Six transistors on a circuit board lose 0.5 W each, and this part carries that heat from the board's underside to an aluminium block while insulating live copper at up to 25.2 V. The block has a bed 20 mm wide, 46 mm long and 0.8 mm deep, open along both long sides, and the board is screwed down on the block's ends, closing the bed to exactly that depth. Centred on the bed, the transistors cover about 37 mm of its length and its full width; the surrounding air reaches 45 °C, and 2,000 parts are needed a year.

Two hard faces never meet evenly, so the filler has to be soft, and it has to insulate. A ceramic-filled silicone sheet of 3 W/mK does both.

The sheet is 1 mm thick. The bed closes to 0.8 mm, which squeezes it by 20%, enough to wet both faces without pushing hard on the board. Over 20 x 44 mm the pad then adds 0.0008 / (3 x 0.00088) = 0.3 K/W, or about 1 K at 3 W if the heat spreads evenly.

It fills the bed's width and stops 1 mm short of each end, so that it doesn't creep under the board's seats; the rest of the bulge leaves by the open sides. The outline is a plain rectangle with 2 mm corners, which a steel-rule die cuts cleanly.

CAD program (CadQuery, mm):

```python
"""Thermal pad."""

import cadquery as cq

CORNER = 2
SPREADER_W = 20
PAD_L = 44
PAD_T = 1

result = (
    cq.Workplane("XY")
    .rect(SPREADER_W, PAD_L)
    .extrude(PAD_T)
    .edges("|Z")
    .fillet(CORNER)
)
```
